This shell houses the quarter-turn shut-off of a water valve (16 bar proof, 75 °C, 100,000 a year); heights run from the body's seat. Inside sit a 16 mm seal ring up to 3.8 mm, a fixed disc up to 6.4 with two 2.8 mm ears centred 7 mm off axis, a moving disc up to 10.4 that sends water out sideways in two opposite quadrants, a stem head up to 14.4, 14 mm across and 8.5 over flats, which must stop after 90 degrees under 4 N m, an 11.8 mm collar and washer up to 16.4, and an 8.94 mm shank with 1.5 mm O-rings on 6.6 mm roots at 23 and 28 and a clip at 35.8. Both discs are 15.8 mm across; outside, the body has a 23.5 mm chamber up to 15, a G1/2 thread up to 23.5, a 21.6 mm bore for an 18 x 2 mm O-ring, and a stop face at 26.5.

Almost every surface is round about one axis, so the shell is turned from brass CW617N bar, and only the hexagon, stop pockets, ear grooves and windows are milled.

A 16 mm bore guides the discs. The windows are 3 mm high against a 4 mm moving disc, which leaves a closed band of bore above them to keep the disc centred. Two 3 mm grooves hold the fixed disc's ears but let it slide, so the seal can press the stack together.

Two lugs stop the stem's flats. At 4 N m each takes about 400 N on 4.3 mm², or 94 MPa. The pocket's 1.6 mm corner radii suit a milling cutter and stay clear of the stem's head.

The 9 mm stem bore squeezes its O-rings 20%. The outer O-ring groove, 18.4 mm at the root, is also the thread's run-out. A 24 mm shoulder sets the depth, and a 17 mm hexagon takes the spanner.

CAD program (OpenSCAD, mm):

```openscad
// Cartridge shell.

$fn = 96;

G_D = 20.955;
MOUTH_Z = 56.5;
SEAT_Z = 30;
RING_LEAD = 0.9;  // lead-in for the O-rings: so long, and so much wider than the bore
EASE = 0.4;  // how far the ear grooves run past the fixed disc
BARREL_D = 18.3;
BARREL_Z = 0.3;
BORE_D = 16;
BORE_LEAD = 0.3;
THREAD_Z = 15.5;
GROOVE_D = 18.4;
GROOVE_W = 2.8;
SHOULDER_D = 24;
SHOULDER_H = 2.5;
HEX_AF = 17;
HEX_H = 6.5;
SEAL_H = 4.4;
SQUEEZE = 0.6;
FIXED_H = 2.6;
MOVING_H = 4;
KEY_D = 3;
KEY_AT = 7;
WINDOW_H = 3;  // lower than the moving disc, so that a band of the bore guides it all round
WINDOW_AT = 5.3;
HEAD_AF = 8.5;
HEAD_H = 4;
POCKET_D = 15.8;
POCKET_R = 1.6;
LUG_GAP = 0.4;
RECESS_D = 12.2;
COLLAR_H = 1;
WASHER_H = 1;
STEM_BORE = 9;
SHOULDER_Z = MOUTH_Z - SEAT_Z;
FIXED_Z = SEAL_H - SQUEEZE;
MOVING_Z = FIXED_Z + FIXED_H;
HEAD_Z = MOVING_Z + MOVING_H;
WASHER_Z = HEAD_Z + HEAD_H + COLLAR_H;
FLOOR_Z = WASHER_Z + WASHER_H;

barrel = BARREL_D / 2;
bore = BORE_D / 2;
thread = G_D / 2;
groove = GROOVE_D / 2;
shoulder = SHOULDER_D / 2;
stem = STEM_BORE / 2;
groove_z = SHOULDER_Z - GROOVE_W;
hex_z = SHOULDER_Z + SHOULDER_H;
lug_z = HEAD_Z + LUG_GAP;
eps = 0.01;

// The room in which the stem's head swings a quarter turn between two lugs.
module stop_pockets() {
    at = (HEAD_AF + BORE_D) / 2;
    translate([0, 0, -eps])
        linear_extrude(HEAD_H + eps)
            offset(r = POCKET_R) offset(delta = -POCKET_R)
                difference() {
                    circle(d = POCKET_D);
                    for (s = [-1, 1])
                        translate([s * at, -s * at]) square(BORE_D, center = true);
                }
}

// Barrel, G1/2 thread, O-ring groove and shoulder
module body() {
    rotate_extrude()
        polygon([
            [0, BARREL_Z], [barrel, BARREL_Z], [barrel, THREAD_Z],
            [thread, THREAD_Z + thread - barrel], [thread, groove_z],
            [groove, groove_z], [groove, SHOULDER_Z],
            [shoulder, SHOULDER_Z], [shoulder, hex_z], [0, hex_z]
        ]);
}

module hexagon() {
    translate([0, 0, SHOULDER_Z])
        cylinder(d = HEX_AF / cos(30), h = SHOULDER_H + HEX_H, $fn = 6);
}

// The seats of discs, washer and stem
module seats() {
    top = hex_z + HEX_H + eps;
    rotate_extrude()
        polygon([
            [0, BARREL_Z - eps], [bore + BORE_LEAD / 2, BARREL_Z - eps],
            [bore + BORE_LEAD / 2, BARREL_Z], [bore, BARREL_Z + BORE_LEAD],
            [bore, lug_z], [RECESS_D / 2, lug_z], [RECESS_D / 2, FLOOR_Z],
            [stem + RING_LEAD / 2, FLOOR_Z], [stem, FLOOR_Z + RING_LEAD],
            [stem, top], [0, top]
        ]);
}

// Grooves for the fixed disc's ears
module ears() {
    for (y = [KEY_AT, -KEY_AT])
        translate([0, y, 0]) cylinder(d = KEY_D, h = MOVING_Z + EASE);
}

// The two outlet windows
module windows() {
    window_x = WINDOW_AT + BARREL_D / 2;
    for (x = [window_x, -window_x])
        translate([x, 0, MOVING_Z + WINDOW_H / 2])
            cube([BARREL_D, BARREL_D, WINDOW_H], center = true);
}

difference() {
    union() {
        body();
        hexagon();
    }
    seats();
    translate([0, 0, lug_z]) stop_pockets();
    ears();
    windows();
}
```
